Riggers lift a 1850 kg welding positioner by four points, two of them high on its side walls. Design the wall lug, one for each side.

- It sits on the outer face of a vertical 20 mm steel wall, centred 795 mm above the floor. The wall's top edge is at 890 and must stay clear for a cover.
- On one side a motor's terminal box reaches up to 620 mm.
- The lug stands square to the wall and across the machine's length.
- It takes a crane hook or shackle up to 45 mm thick, with room to swing it in.
- Slings may hang unevenly, so count on two lugs for the whole machine: 10 kN upward on each, with 6 kN along the machine from the slings' slope.
- It may stand out no more than 150 mm from the wall.
- 120 a year are needed.

The sideways 6 kN decides the thickness, because it bends the plate about its weak axis. With the hook at the outer end of the eye, 100 mm from the wall, a foot 140 long and 25 thick sees 6000 × 100 / 14,600 = 41 MPa. The upward pull acts on the strong axis and matters far less.

The lug is laser-cut from S235 plate and welded on, so the outline is free. The eye is an upright slot, 78 × 52, which lets a 45 mm hook turn as it enters. It sits 12 mm above the lug's middle and leaves 19 mm of steel over its top, where the hook bears. Tearing out there means shearing two faces of 19 × 25, about 11 MPa.

The outer edge slopes in toward the bottom, where there is no pull. Radii of 45 and 25 mm take off the corners, and the lug ends 126 mm from the wall.

The model, in CadQuery:

```python
"""Lifting lug. X runs up from the lug's middle, which sits 795 mm above the floor; Y runs out from the wall's face, and Z along the machine."""

import cadquery as cq

LUG_T, LUG_R = 25, (25, 45)  # at the lower and the upper corner
LUG_W, LUG_OUT, LUG_EYE, LUG_EYE_AT = 140, (102, 140), (78, 52), (12, 75)


def make_lifting_lug():
    corners = [(-LUG_W / 2, LUG_OUT[0]), (LUG_W / 2, LUG_OUT[1])]
    lug = (
        cq.Workplane("XY")
        .polyline([(-LUG_W / 2, 0), (LUG_W / 2, 0), *reversed(corners)])
        .close()
        .extrude(LUG_T / 2, both=True)
    )
    for corner, radius in zip(corners, LUG_R):
        lug = lug.edges(cq.selectors.NearestToPointSelector((*corner, 0))).fillet(radius)

    eye = (
        cq.Workplane("XY")
        .pushPoints([LUG_EYE_AT])
        .slot2D(*LUG_EYE)
        .extrude(LUG_T, both=True)
    )
    return lug.cut(eye)


result = make_lifting_lug()
```
